This is one of two crossing steel levers of hand snips for 1.5 mm mild steel sheet. It carries a blade at one end and a hand loop at the other.

Datum: pivot axis at x = 0, inner face at z = 0, tip toward -x. Drawn 2.1° short of shut.

- The opposing half is this outline turned over about x. It slides on the inner face.
- Cut from x = -25 to at least x = -85. When shut, the tip's edge passes the centreline by 0.75 mm.
- Pivot bolt: 9.485 mm journal to z = 5.5, then a hexagon 8 mm across flats to z = 9.5, which must not turn. Its nut bears at z = 12.
- A 1.5 mm soft coat covers everything behind x = 86. When shut, the steel stop at x = 253 stands 1.5 mm off the centreline.
- Load: 400 N at x = 278, with a nail at x = -25.
- Edge stays sharp; handle bends before breaking.
- 10,000 a year, plus as many opposing halves.

Because the opposing half has the same outline, one drop forging serves both, and 20,000 a year pays for the dies. 100Cr6 suits the split demand: blade and pivot area are induction hardened to 58 HRC, while the handle stays soft.

The neck is cranked to centre the shank on z = 0, so the two stops meet face to face. At x = 86 the neck is 16.5 x 12.6 mm, about 480 mm³ in bending: 400 x 192 / 480 = 160 MPa.

The edge is an 82° wedge, crowned to R450 so that the blades meet at 14 to 18° all along the cut. The inner face curves 0.08 mm toward the other blade at the tip, which keeps the edges pressed together.

The journal's seat is 9.525 mm across and 6.5 mm deep, 1 mm deeper than the journal reaches, so the nut can always draw the bolt down. Below it a broached hexagon, 8.1 mm across flats, holds the bolt over 3 mm.

The part in CadQuery (millimetres):

```python
"""Lower half."""

import cadquery as cq
from math import asin, atan2, cos, hypot, radians, sin, sqrt, tan

AJAR = 2.1  # degrees that each half stands off the shut position
HEAD = [
    (-92, -5.5, -1.5, -1.0, 1.0, 2.4, 0.3, 0.4, 0.8, 0.6),
    (-89, -9.5, -1.0, -1.0, 1.0, 3.2, 1.5, 0.9, 1.5, 0.7),
    (-84, -13.5, -0.3, -1.0, 1.0, 4.4, 3.7, 1.3, 2.5, 0.8),
    (-76, -18.5, 0.9, -1.0, 1.0, 6.0, 6.5, 1.6, 3.5, 0.9),
    (-64, -24.0, 2.3, -1.0, 1.0, 8.1, 9.4, 1.7, 4.0, 0.9),
    (-51, -28.0, 3.4, -1.0, 1.0, 10.0, 11.0, 1.7, 4.0, 0.9),
    (-38, -29.5, 4.2, -1.0, 1.0, 11.3, 10.8, 1.7, 3.5, 0.9),
    (-24, -29.0, 4.8, -1.0, 1.0, 12.3, 9.6, 1.5, 3.0, 0.9),
    (-10, -27.0, 7.0, -1.0, 1.2, 13.0, 8.6, 1.0, 2.5, 0.9),
    (4, -23.0, 11.0, -1.0, 1.8, 13.0, 7.4, 0.5, 2.0, 0.9),
    (17, -16.5, 15.5, -1.0, 2.4, 12.1, 5.8, 0.2, 1.6, 0.9),
    (30, -8.5, 20.0, -0.3, 2.6, 10.9, 4.0, 0.0, 1.4, 0.9),
    (43, -0.5, 25.0, 0.6, 2.2, 9.7, 2.4, 0.0, 1.3, 0.9),
    (57, 8.0, 30.0, -1.6, 0.6, 8.4, 1.1, 0.0, 1.3, 1.0),
    (71, 14.5, 33.0, -4.4, -1.0, 7.2, 0.3, 0.0, 1.4, 1.2),
    (80, 17.0, 34.1, -5.7, -1.7, 6.6, 0.1, 0.0, 1.5, 1.4),
    (86, 18.0, 34.5, -6.3, -2.0, 6.3, 0.0, 0.0, 1.5, 1.5),
]
TIP_X, GRIP_X = HEAD[0][0], HEAD[-1][0]
DRAFT = 7
FACET = [(-94, 1.5, 7), (-80, 2.0, 18), (-64, 3.0, 24), (-48, 4.0, 27), (-34, 4.6, 28), (-25, 5.2, 29), (-18, 7.2, 29), (-12, 10.8, 29), (-4, 19, 29)]
FACET_Y = (-17, 11)
CHEEK = 12  # a half's thickness at the pivot
FACE_END = 48  # the inner face is cut this far, past all that overlaps when shut, and runs out in a relief
SET, SET_FROM = 0.08, -15
EDGE_FROM, EDGE_TO, CROWN_R = (-96, -3.3), (-25, 3.5), 450
THROAT_R, THROAT_ARC = 15, 50
WEDGE = 82  # the edge's angle
SHANK_END, SHANK_INNER, SHANK_OUTER = 205, 13.5, 31
HANDLE_T, HANDLE_R, HANDLE_DRAFT = 14.5, 4, 12
LOOP_X, LOOP_Y, LOOP_L, LOOP_W, LOOP_END_R, LOOP_RIM = 278, 43.5, 89, 58, 23, 10.5
LUG_X, LUG_L, LUG_W, LUG_R = 253, 20, 16, 7.5
BLEND_R = 10
COAT = 1.5
INCH = 25.4
BORE = 3 / 8 * INCH
MOUTH = 0.5
SEAT_DEPTH, HEX_AF, HEX_PLAY = 6.5, 8, 0.1


def section(x, back, front, under, parting, top, slope, lean, ridge, r):
    """The forging's six-sided section, drafted both ways from the parting."""
    down, up = (height * tan(radians(DRAFT)) for height in (parting - under, top - parting))
    corners = [(back + down + lean, under), (front - down, under), (front - up, top), (back + up + slope, top)]
    points = [*corners[:2], (front, parting), *corners[2:], (back, parting)]
    six = cq.Face.makeFromWires(cq.Wire.makePolygon([(x, y, z) for y, z in points], close=True))
    for (y, z), radius in zip(corners, (r, r, r, ridge)):
        nearest = cq.selectors.NearestToPointSelector((x, y, z))
        six = six.fillet2D(radius, nearest.filter(six.Vertices()))
    return six.outerWire()


def oval_joint(inset):
    """Where the end and side arcs of the loop's outline, or of a line that lies so far inside it, meet."""
    a, b, end_r = LOOP_L / 2 - inset, LOOP_W / 2 - inset, LOOP_END_R - inset
    side_r = (a * a + b * b - 2 * a * end_r) / (2 * (b - end_r))
    join = atan2(side_r - b, a - end_r)
    return a - end_r + end_r * cos(join), end_r * sin(join)


def blend(line_y, side, way, centre, r):
    """The ends of a blend between a line along x and an arc: on the line, on the arc."""
    x, y = centre
    blend_y = line_y + side * BLEND_R
    blend_x = x + way * sqrt((r + BLEND_R) ** 2 - (blend_y - y) ** 2)
    share = r / (r + BLEND_R)
    return (blend_x, line_y), (x + share * (blend_x - x), y + share * (blend_y - y))


def on_lug(x, y):
    """A point of the stop lug, from the middle of its stop face."""
    turn = cq.Location((0, 0, 0), (0, 0, 1), AJAR)
    return (turn * cq.Location((LUG_X + x, COAT + y, 0))).toTuple()[0][:2]  # the coated lugs meet when shut


def make_handle():
    """Shank, stop lug and loop."""
    flat = LUG_L / 2 - LUG_R
    loop_inner = LOOP_Y - LOOP_W / 2
    shank_line, shank_lug = blend(SHANK_INNER, -1, -1, on_lug(-flat, LUG_R), LUG_R)
    loop_line, loop_lug = blend(loop_inner, -1, 1, on_lug(flat, LUG_R), LUG_R)
    end_centre = (LOOP_X - LOOP_L / 2 + LOOP_END_R, LOOP_Y)
    outer_line, outer_loop = blend(SHANK_OUTER, 1, -1, end_centre, LOOP_END_R)
    x, y = oval_joint(0)
    body = (
        cq.Workplane("XY")
        .moveTo(GRIP_X, SHANK_INNER)
        .lineTo(*shank_line)
        .tangentArcPoint(shank_lug, relative=False)
        .tangentArcPoint(on_lug(-flat, 0), relative=False)
        .lineTo(*on_lug(flat, 0))
        .tangentArcPoint(loop_lug, relative=False)
        .tangentArcPoint(loop_line, relative=False)
        .lineTo(LOOP_X, loop_inner)
        .tangentArcPoint((LOOP_X + x, LOOP_Y - y), relative=False)
        .tangentArcPoint((LOOP_X + x, LOOP_Y + y), relative=False)
        .tangentArcPoint((LOOP_X - x, LOOP_Y + y), relative=False)
        .tangentArcPoint(outer_loop, relative=False)
        .tangentArcPoint(outer_line, relative=False)
        .lineTo(GRIP_X, SHANK_OUTER)
        .close()
        .extrude(HANDLE_T / 2, taper=HANDLE_DRAFT)
    )
    a, b = LOOP_L / 2 - LOOP_RIM, LOOP_W / 2 - LOOP_RIM
    x, y = oval_joint(LOOP_RIM)
    opening = (
        cq.Workplane("XY", origin=(LOOP_X, LOOP_Y, 0))
        .moveTo(x, -y)
        .threePointArc((a, 0), (x, y))
        .threePointArc((0, b), (-x, y))
        .threePointArc((-a, 0), (-x, -y))
        .threePointArc((0, -b), (x, -y))
        .close()
        .extrude(HANDLE_T / 2, taper=-HANDLE_DRAFT)
    )
    before_shank_end = cq.Workplane("XY").box(SHANK_END, 2 * LOOP_W, 2 * HANDLE_T, centered=(False, True, True))
    body = (
        body.cut(opening)
        .cut(before_shank_end)
        .faces(">Z")
        .edges("not <X")
        .fillet(HANDLE_R)
        .mirror("XY", union=True)
    )
    shank = cq.Solid.makeLoft([section(*HEAD[-1]), body.faces("<X").wires().val()])
    return body.union(cq.Workplane(obj=shank))


def make_forging():
    head = cq.Workplane(obj=cq.Solid.makeLoft([section(*row) for row in HEAD]))
    rails = [
        cq.Edge.makeSpline([cq.Vector(x, y, z - y * tan(radians(slope))) for x, z, slope in FACET])
        for y in FACET_Y
    ]
    facet = cq.Solid.extrudeLinear(cq.Face.makeRuledSurface(*rails), cq.Vector(0, 0, CHEEK))
    return head.cut(cq.Workplane(obj=facet)).union(make_handle())


def half_without_hole():
    """What the halves share: inner face, cheek and edge."""
    inner_face = (
        cq.Workplane("XZ")
        .moveTo(FACE_END, 0)
        .lineTo(SET_FROM, 0)
        .tangentArcPoint((TIP_X - 1, -SET), relative=False)
        .lineTo(TIP_X - 1, -SET - CHEEK)
        .lineTo(FACE_END, -CHEEK)
        .close()
        .extrude(LOOP_W, both=True)
    )
    cheek = cq.Workplane("XY", origin=(0, 0, CHEEK)).rect(2 * GRIP_X, 2 * LOOP_W).extrude(CHEEK)

    # bevel of the edge, and its run-out at the throat
    run, rise = EDGE_TO[0] - EDGE_FROM[0], EDGE_TO[1] - EDGE_FROM[1]
    half_arc = radians(THROAT_ARC / 2)
    heading = atan2(rise, run) - asin(hypot(run, rise) / 2 / CROWN_R) + half_arc
    chord = 2 * THROAT_R * sin(half_arc)
    bevel = (
        cq.Workplane("XY", origin=(0, 0, -SET))
        .moveTo(*EDGE_FROM)
        .radiusArc(EDGE_TO, CROWN_R)
        .tangentArcPoint((chord * cos(heading), chord * sin(heading)))
        .line(0, THROAT_R)
        .lineTo(EDGE_FROM[0], EDGE_FROM[1] + THROAT_R)
        .close()
        .extrude(CHEEK + 1, taper=WEDGE - 90)
    )
    return make_forging().cut(inner_face).cut(cheek).cut(bevel)


from_inner_face = cq.Workplane(cq.Plane(origin=(0, 0, 0), xDir=(1, 0, 0), normal=(0, 0, -1)))
hexagon = cq.Workplane("XY").polygon(6, (HEX_AF + HEX_PLAY) / cos(radians(30))).extrude(CHEEK)

half = (
    half_without_hole()
    .copyWorkplane(from_inner_face)
    .pushPoints([(0, 0)])
    .cskHole(BORE, BORE + 2 * MOUTH, 90, depth=SEAT_DEPTH)
    .cut(hexagon)
)

result = half
```
